A round sensor board, 22 mm across and 1.6 mm thick with a chip 1.1 mm high, must be held on the still end of a wheel's axle, facing a magnet that turns with the wheel 8.5 mm from the axle's end face; the chip wants a gap of about 1.2 mm and must sit on the axis. The axle offers a pilot hole 7 mm across and 2 mm deep, and two M2 threads 7 mm either side of the axis. Four wires come up a groove a quarter turn from the screws and are soldered to the board in a row 7.7 mm off the axis, at 2 mm pitch. A bearing with a 25 mm bore is later slid over everything; the room is dry and warm, loads are slight, and 3,000 are needed a year.

Heights come first: 8.5 mm less the gap, chip and board leaves 4.6 mm, so the board's seat stands 4.6 mm above the axle. One moulding in glass-filled nylon does the spacing, centring and guarding at once.

A 6.9 mm pilot, 1.8 mm long, centres the holder in the axle without touching the bottom of the hole. A rim with a 22.1 mm recess centres the board and rises level with its face, so the passing bearing cannot catch the edge. Outside it is 24.5 mm, which leaves the bearing 0.25 mm all round.

Two bosses carry the board at the screws, and their 2.2 mm holes let the same screws clamp board and holder to the axle. A slot of 9.5 x 3.6 mm in the 2 mm floor lets the four wires through. The pilot is cored from above to keep the walls even, and the sides have draft.

The model, in build123d:

```python
"""Encoder disc."""

from math import radians, tan
from build123d import *

DRAFT = 1.5
BOARD_T = 1.6
ENCODER_BOARD_D, DISC_D, DISC_T, DISC_STAND, DISC_PLAY = 22, 24.5, 2, 4.6, 0.1  # the small bearing passes over the disc
PILOT_D, PILOT_DEPTH = 7, 2
DISC_SCREW_R = 7
DISC_HOLE_D = 2.2
DISC_BOSS_D = 5.4
DISC_SLOT_R, DISC_SLOT = 7.7, (9.5, 3.6)


def lean(depth, angle=DRAFT):
    return depth * tan(radians(angle))


def outline(corners):
    """A polygon; a third number rounds that corner."""
    with BuildSketch(mode=Mode.PRIVATE) as sketch:
        with BuildLine():
            Polyline([c[:2] for c in corners], close=True)
        make_face()
        for corner in corners:
            if len(corner) == 3:
                fillet(sketch.vertices().sort_by_distance((*corner[:2], 0))[0], corner[2])
    face = sketch.face()
    return face if face.normal_at().Z > 0 else -face


def section(corners):
    """An outline of (radius, height) corners, to revolve about z."""
    return Plane.XZ * outline(corners)


ON_BASE = (Align.CENTER, Align.CENTER, Align.MIN)

pilot, board, rim, tip = (PILOT_D - DISC_PLAY) / 2, (ENCODER_BOARD_D + DISC_PLAY) / 2, DISC_STAND + BOARD_T, 0.2 - PILOT_DEPTH
outside = DISC_D / 2 - lean(rim, 0.6)
with BuildPart() as disc:
    revolve(section([(0, tip), (pilot - 0.4, tip), (pilot, tip + 0.4), (pilot, 0), (DISC_D / 2, 0), (outside, rim - 0.6),
                     (outside - 0.3, rim), (board + 0.3, rim), (board, rim - 0.3), (board, DISC_STAND), (board - 0.5, DISC_STAND),
                     (board - 0.6, DISC_T), (pilot - 1.5, DISC_T), (pilot - 1.7, 0, 0.5), (0, 0)]), Axis.Z)
    with PolarLocations(DISC_SCREW_R, 2, 90):
        Cone(DISC_BOSS_D / 2 + lean(DISC_STAND), DISC_BOSS_D / 2, DISC_STAND, align=ON_BASE)
        Hole(DISC_HOLE_D / 2)
    with BuildSketch(), Locations((-DISC_SLOT_R, 0)):
        SlotOverall(*DISC_SLOT, rotation=90)
    extrude(amount=DISC_T, mode=Mode.SUBTRACT)

result = disc.part
```
